- A flat blade that takes two 12 V rails, 6.25 A each, from a backplane receptacle round a right angle to seven contacts on a card, three a rail, with the middle one open.
- Datum: x = 0 at the card's edge, running back; z = 0 on the card.
- Receptacle: thickness 0.40 ±0.04 mm, tip at x = -10, edges at z = -3.0 and 13.85; springs ride on from the front.
- Contacts: forks every 1.35 mm from x = 2.0, mouth 0.5, gap 0.18 at z = 3.55.
- Base: slot 0.46 wide, floor z = 2.7; rail from x = 0 to 1.0, top z = 3.5, with a crushable rib to x = 1.18; back wall at x = 11.45, leaning back 0.5°.
- Cover, slid on from the front afterwards: aperture z = -3.05 to 13.9; crushable roof rib at z = 13.9, ending at x = 10.8.
- Thrust and pull of 7.9 N; no movement allowed in the forks.
- -55 to 105 °C. 300,000 a year.

A copper-clad FR4 board is the blade and the conductor in one: the rails are artwork, and the outline is routed from a 0.4 mm panel.

The front drops past the card's edge to meet the receptacle, while the mounting edge stays at z = 2.7 on the slot's floor. Between them a 1.4 mm notch straddles the rail. Its rear side is at x = 1.1, so the rail's rib is crushed 0.08 mm and the board is held against the back wall. The rear edge leans 0.5° to lie on that wall from end to end.

The top edge is 0.3 mm clear of the cover's rib for most of its length, then climbs a 1.5 mm ramp to a land at z = 13.94. The cover slides on freely and crushes its rib by 0.04 mm only at the end.

Both crushes are smaller than the ±0.1 mm of an ordinary routed outline: a board at its lower limit would have 0.02 mm of play along the card and 0.06 mm upward. At its upper limit, the nose would stand 0.05 mm beyond the cover's aperture at top and bottom, and flatten the roof's rib before the land gets there. So four lengths need ±0.03 mm, as noted in the program: 10.35 mm from the notch's rear side to the foot of the rear edge, and from the mounting edge 11.24 mm up to the land, 11.15 mm up to the nose's top and 5.70 mm down to its bottom. With base and cover at their nominal sizes, the rail's rib is then crushed by 0.05 to 0.11 mm and the roof's by 0.01 to 0.07 mm, and the nose has 0.02 to 0.08 mm of room above and below as the cover slides over it. That takes a light finishing pass in one setting, and a gauge.

The tip's corners are cut back 1.9 by 0.45 mm. The front and mounting edges have 20° bevels, 0.2 mm long, to spread the springs and forks.

The part in CadQuery (millimetres):

```python
"""Power wafer. The bare board, lying flat, without its copper and mask.

X is the brief's x + 7.5 and Y is the brief's z + 3.7, so names in _Z are places along Y. Z is the thickness.
"""

from math import radians, tan
import cadquery as cq

DRAFT = 0.5  # degrees that the base's back wall leans
WAFER_T, TIP_X = 0.4, -2.5
WAFER_LOW, WAFER_TOP = 0.7, 17.55
NOSE_L, NOSE_H = 1.9, 0.45
NOSE_STEP = 0.25  # behind the nose, sloped for the router
BEVEL_L, BEVEL_ANGLE = 0.2, 20  # ramps for the receptacle's springs and for the forks
BEVEL_H = BEVEL_L * tan(radians(BEVEL_ANGLE))
EDGE_Z, BACK_X = 6.4, 18.95  # mounting edge and rear edge
RAIL_X, NOTCH_W = 8.5, 1.4  # a notch straddles the base's front rail
LAND_X, LAND_RAMP = 17.6, 1.5  # the top edge rises to a land at the rear
HEADROOM = 0.05  # needs 11.15 and 5.70 +-0.03 from the mounting edge to the nose's top and bottom
RAIL_RIB = 0.18
RAIL_CRUSH = 0.08  # needs 10.35 +-0.03 from the notch's rear side to the foot of the rear edge
ROOF_CRUSH = 0.04  # needs 11.24 +-0.03 from the mounting edge to the land
CREST_Z = WAFER_TOP + HEADROOM
HOOD_X = 0.5  # the top edge steps down here, at the tip of the cover
SHELF_Z = 7.2  # top of the base's rail


def lean(length):
    """How far a drafted face falls back over this length."""
    return length * tan(radians(DRAFT))


def bevels(workplane, at):
    """Sections of the two bevels on an edge, one on each side of the board."""
    return (
        workplane
        .polyline([(at, 0), (at + BEVEL_L, 0), (at, BEVEL_H)]).close()
        .polyline([(at, WAFER_T), (at + BEVEL_L, WAFER_T), (at, WAFER_T - BEVEL_H)]).close()
    )


notch_x = RAIL_X + RAIL_RIB - RAIL_CRUSH - NOTCH_W / 2
low, top, land = WAFER_LOW + NOSE_STEP, WAFER_TOP - NOSE_STEP, CREST_Z + ROOF_CRUSH
wafer = (
    cq.Workplane("XY")
    .moveTo(TIP_X, WAFER_LOW + NOSE_H)
    .lineTo(TIP_X + NOSE_L, WAFER_LOW)
    .lineTo(0, WAFER_LOW)
    .lineTo(NOSE_STEP, low)
    .lineTo(notch_x - NOTCH_W / 2, low)
    .lineTo(notch_x - NOTCH_W / 2, SHELF_Z)
    .threePointArc((notch_x, SHELF_Z + NOTCH_W / 2), (notch_x + NOTCH_W / 2, SHELF_Z))
    .lineTo(notch_x + NOTCH_W / 2, EDGE_Z)
    .lineTo(BACK_X, EDGE_Z)
    # The rear edge leans with the back wall, and lies on it from end to end
    .lineTo(BACK_X + lean(land - EDGE_Z), land)
    .lineTo(LAND_X, land)
    .lineTo(LAND_X - LAND_RAMP, top)
    .lineTo(HOOD_X + NOSE_STEP / 2, top)
    .lineTo(HOOD_X - NOSE_STEP / 2, WAFER_TOP)
    .lineTo(TIP_X + NOSE_L, WAFER_TOP)
    .lineTo(TIP_X, WAFER_TOP - NOSE_H)
    .close()
    .extrude(WAFER_T)
)

# Bevels on the mating edge and the mounting edge
wafer = wafer.cut(bevels(cq.Workplane("XZ"), TIP_X).extrude(-WAFER_TOP))
wafer = wafer.cut(bevels(cq.Workplane("YZ").workplane(offset=notch_x), EDGE_Z).extrude(BACK_X))

result = wafer
```
